Two round chassis plates of a small indoor robot, each 5 mm thick, must stand 22 mm apart, face to face. Please design the piece that holds them there.

Twelve are spread evenly on a 146.5 mm radius, 6 mm inside the plates' edge. An M4 × 12 countersunk screw comes up through the lower plate, flush with its underside, and an M4 × 12 button screw comes down through the upper one. Both are on the piece's axis, in 4.5 mm holes through the plates.

Together the twelve carry 115 N from the robot's upper body. The plates hold pairs of bearings in line, so they must stay parallel. A toothed belt runs between the plates too, and its back passes 5.7 mm from the axis of the nearest piece. Dry indoor use; 120 pieces a year.

The load is trivial: 115 N over twelve is about 10 N each. What counts is that all twelve are equally long and have square ends, because they set the plates parallel.

A plain round bar, 8 mm across, faced to 22 mm on the lathe does that. It stays 2 mm inside the plates' edge and 1.7 mm clear of the belt. Between the plate's 4.5 mm hole and its own chamfer, each end bears on 27 mm², so a screw tightened to 2 kN presses it with 74 MPa, far below the yield of 6061-T6.

Each screw passes 5 mm of plate and enters 7 mm. The two tips stay 8 mm apart, so an M4 hole can run right through, tapped from both ends, with no blind holes to clear of chips. A 0.3 mm chamfer round the outside of the ends keeps burrs off the seats there. At a sharp mouth of the thread, tapping would raise a burr that can hold a plate off its seat, so both mouths are countersunk to 4.5 mm across. That is no wider than the plates' holes, so it takes nothing from the seats. The piece is anodised.

The model, in CadQuery:

```python
"""Plate spacer."""

import cadquery as cq

EDGE = 0.3  # lead-in chamfer

PLATE_T = 5
LOWER_Z = 108
UPPER_Z = 135
SPACER_D, SPACER_L = 8, UPPER_Z - LOWER_Z - PLATE_T
MOUTH_D = 4.5  # countersinks of the thread, as wide as the plates' holes

result = (
    cq.Workplane("XY")
    .circle(SPACER_D / 2)
    .extrude(SPACER_L)
    .faces("<Z or >Z")
    .chamfer(EDGE)
    .faces(">Z")
    .workplane()
    .hole(4)
    .edges(cq.selectors.RadiusNthSelector(0))
    .chamfer((MOUTH_D - 4) / 2)  # keeps the tap's burrs off the seats
)
```
